Six push buttons on a robot's rear panel each release one brake, and the arm may then sink. They must be easy to press on purpose and hard to press by accident.

- Buttons: in one row, 32 mm apart, 14 mm across their collars, standing 1.8 mm proud of the panel.
- The panel offers four M4 threads, at ±64 along the row and ±20 across it, from the row's middle.
- A gloved fingertip, up to 24 mm wide, has to reach each button.
- A boot, or the flat side of a carton pushed against the panel, must not work one.
- Pallets and trucks knock against it.
- 400 a year.

What tells a finger from a boot is width, so each button sits at the bottom of a well. A flat plate with six holes gives that, and laser cutting makes it in one step.

The plate is 6 mm thick. With the buttons 1.8 mm proud, their tops lie 4.2 mm below its face: a fingertip reaches them, while a sole or a carton's side rests on the steel. The holes are 26 mm, 2 mm more than the glove, and the 32 mm pitch leaves 6 mm of steel between them.

At 200 x 58 mm with rounded corners, the plate has 7 mm beyond the end holes. The four 4.5 mm screw holes fall beside the webs, about 10 mm clear of the wells. Mild steel takes the knocks.

CAD program (build123d, mm):

```python
"""Button guard. Each brake release button lies 4 mm deep in a well: a gloved finger presses it, a boot or a carton doesn't."""

import math
from collections import namedtuple
from build123d import *

LEAD_IN = 0.8
SLOT_REACH = 1  # a dowel that only clocks stands in a slot, which reaches so far each way from it
FOAM_GAP = 2
PITCH = {3: 0.5, 4: 0.7, 5: 0.8, 6: 1, 8: 1.25, 10: 1.5, 12: 1.75, 16: 2}
CLEAR = {3: 3.4, 4: 4.5, 5: 5.5, 6: 6.6, 8: 9, 10: 11, 12: 13.5, 16: 17.5}
DRILL_POINT = 140
PLATE = 6
BOX_REAR = -572
BOX_BOTTOM = 62
BOX_TOP = 248
PANEL_BOLT_Y = 222
POWER_SOCKET, SIGNAL_SOCKET, AIR_SOCKET = (0, 125, (112, 35)), (-120, 140, 32), (120, 125, 16)  # y, z, hole
POWER_BOLTS = (130, 32)
BUTTON_STEP = 32
BUTTON_Y = 100
BUTTON_Z = 195
BUTTON_D = 12
GUARD, FINGER_HOLE = (58, 200), 26


def on_x(x, way, y=0, z=0):
    return Plane((x, y, z), x_dir=(0, 1, 0), z_dir=(way, 0, 0))


def on_z(z, way=1, x=0, y=0):
    return Plane((x, y, z), x_dir=(1, 0, 0), z_dir=(0, 0, way))


def four_ways(points):
    return [(sx * x, sy * y) for sx, sy in ((1, 1), (-1, 1), (-1, -1), (1, -1)) for x, y in points]


def rounded(corners):
    """The circles that round a polygon's corners (x, y, radius), anticlockwise; hollow corners get a negative radius."""
    if sum(a[0] * b[1] - a[1] * b[0] for a, b in zip(corners, [*corners[1:], corners[0]])) < 0:
        corners = corners[::-1]
    circles = []
    for k, corner in enumerate(corners):
        here = Vector(corner[:2])
        come = (here - Vector(corners[k - 1][:2])).normalized()
        go = (Vector(corners[(k + 1) % len(corners)][:2]) - here).normalized()
        r = math.copysign(corner[2], come.cross(go).Z) if len(corner) > 2 else 0
        centre = here + Vector(-come.Y - go.Y, come.X + go.X) * (r / (1 + come.dot(go)))
        circles.append((centre.X, centre.Y, r))
    return circles


def outline(circles, grow=0.0):
    """The face inside a line that runs anticlockwise round circles (x, y, radius), tangent to each."""
    circles = [(Vector(x, y), r + grow) for x, y, r in circles]
    runs = []
    for (a, ra), (b, rb) in zip(circles, [*circles[1:], circles[0]]):
        way = (b - a).normalized().rotate(Axis.Z, math.degrees(math.asin((ra - rb) / (b - a).length)))
        out = Vector(way.Y, -way.X)
        runs.append((a + out * ra, b + out * rb, way))
    edges = []
    for (start, end, way), (onward, _, _) in zip(runs, [*runs[1:], runs[0]]):
        edges.append(Edge.make_line(start, end))
        if (onward - end).length > 1e-6:
            edges.append(Edge.make_tangent_arc(end, way, onward))
    return Face(Wire(edges))


def polygon(corners):
    return outline(rounded(corners))


def oblong(x0, x1, y0, y1, r=0):
    return rounded([(x0, y0, r), (x1, y0, r), (x1, y1, r), (x0, y1, r)])


def turned(profile, plane=Plane.XY, mode=Mode.ADD):
    """Revolves corners (radius, height, edge radius) about the plane's normal."""
    section = Plane(plane.origin, x_dir=plane.x_dir, z_dir=-plane.y_dir) * polygon(profile)
    revolve(section, Axis(plane.origin, plane.z_dir), mode=mode)


def prism(face, plane, z0, z1, mode=Mode.ADD):
    extrude(plane.offset(z0) * face, amount=z1 - z0, dir=plane.z_dir, mode=mode)


Holes = namedtuple("Holes", "face points d depth through pitch seat reamed point", defaults=(True, 0, None, False, DRILL_POINT))
Bore = namedtuple("Bore", "face d depth lead_in island", defaults=(LEAD_IN, 0))
Slot = namedtuple("Slot", "face width depth")  # along the face's x


def tapped(face, points, d, depth, through=False, seat=None):
    return Holes(face, points, d, depth, through, PITCH[d], seat)


def drilled(holes):
    """Diameter and full depth of the drill that goes before a tap or reamer."""
    if holes.pitch:
        return round((holes.d - holes.pitch) * 20) / 20, holes.depth + (0 if holes.through else 3 * holes.pitch)
    if holes.reamed:
        return round((holes.d - 0.15) * 20) / 20, holes.depth + (0 if holes.through else 1)
    return holes.d, holes.depth


def point_length(d, angle=DRILL_POINT):
    return d / 2 / math.tan(math.radians(angle / 2))


def hole_shape(holes):
    d, depth = drilled(holes)
    wall = [(holes.d / 2, 0), (holes.d / 2, -depth)]
    if holes.pitch and not holes.through:
        wall[1:] = [(holes.d / 2, -holes.depth), (d / 2, -holes.depth), (d / 2, -depth)]
    mouth = [(0, holes.seat[1]), (holes.seat[0] / 2, holes.seat[1]), (holes.seat[0] / 2, 0)] if holes.seat else [(0, 0)]
    with BuildPart() as hole:
        turned([*mouth, *wall, (0, -depth - (0 if holes.through else point_length(d, holes.point)))])
    return hole.part


def slot_outline(slot):
    return outline([(x, 0, slot.width / 2) for x in (-SLOT_REACH, SLOT_REACH)])


def cut(*features):
    """Takes holes, bores, slots and recesses out of the piece that is being built."""
    for f in features:
        if isinstance(f, Holes):
            hole = hole_shape(f)
            add([f.face.location * Pos(*p) * hole for p in f.points], mode=Mode.SUBTRACT)
        elif isinstance(f, Bore):
            mouth = [(f.d / 2 + f.lead_in, 0), (f.d / 2, -f.lead_in)] if f.lead_in else [(f.d / 2, 0)]
            turned([(f.island / 2, 0), *mouth, (f.d / 2, -f.depth), (f.island / 2, -f.depth)], f.face, Mode.SUBTRACT)
        elif isinstance(f, Slot):
            prism(slot_outline(f), f.face, -f.depth, 0, Mode.SUBTRACT)
        else:
            half = f.width / 2
            prism(outline(oblong(-half, half, -half, half, f.corner)), f.face, 0, f.height, Mode.SUBTRACT)


def from_rear(points):
    return [(y, -z) for y, z in points]


def socket_bolts(socket):
    return four_ways([(socket[2] / 2 - 1, socket[2] / 2 - 1)])


PANEL_X = BOX_REAR - FOAM_GAP
PANEL = on_x(PANEL_X - PLATE, -1)
PANEL_BOLTS = from_rear([(side * PANEL_BOLT_Y, z) for side in (1, -1) for z in (BOX_BOTTOM + 25, BOX_TOP - 25)])
PLATE_EARTH, SCREEN_EARTH = (-55, 88), (-160, 112)
BUTTON_ROW = [(0, BUTTON_STEP * (k - 2.5)) for k in range(6)]
BUTTONS = from_rear([(BUTTON_Y + y, BUTTON_Z) for _, y in BUTTON_ROW])
PANEL_CUTS = dict(
    bolts=Holes(PANEL, PANEL_BOLTS, CLEAR[5], PLATE),
    buttons=Holes(PANEL, BUTTONS, BUTTON_D + 0.4, PLATE),
    signal=Holes(PANEL, from_rear([SIGNAL_SOCKET[:2]]), SIGNAL_SOCKET[2], PLATE),
    air=Holes(PANEL, from_rear([AIR_SOCKET[:2]]), AIR_SOCKET[2], PLATE, pitch=1),
    power_bolts=tapped(on_x(PANEL_X - PLATE, -1, *POWER_SOCKET[:2]), four_ways([(POWER_BOLTS[0] / 2, POWER_BOLTS[1] / 2)]), 4, PLATE, True),
    signal_bolts=tapped(on_x(PANEL_X - PLATE, -1, *SIGNAL_SOCKET[:2]), socket_bolts(SIGNAL_SOCKET), 4, PLATE, True),
    guard=tapped(Plane((PANEL_X - PLATE, BUTTON_Y, BUTTON_Z), x_dir=(0, 0, 1), z_dir=(-1, 0, 0)), four_ways([(GUARD[0] / 2 - 9, 2 * BUTTON_STEP)]), 4, PLATE, True),
    earth=tapped(on_x(PANEL_X, 1, *PLATE_EARTH), [(0, 0)], 5, PLATE, True),
    screens=tapped(on_x(PANEL_X, 1, *SCREEN_EARTH), [(0, 0)], 5, PLATE, True),
)
GUARD_BOLTS = Holes(on_z(PLATE), PANEL_CUTS["guard"].points, CLEAR[4], PLATE)

with BuildPart() as guard:
    with BuildSketch():
        RectangleRounded(*GUARD, 6)
    extrude(amount=PLATE)
    cut(GUARD_BOLTS, Holes(on_z(PLATE), BUTTON_ROW, FINGER_HOLE, PLATE))

result = guard.part
```
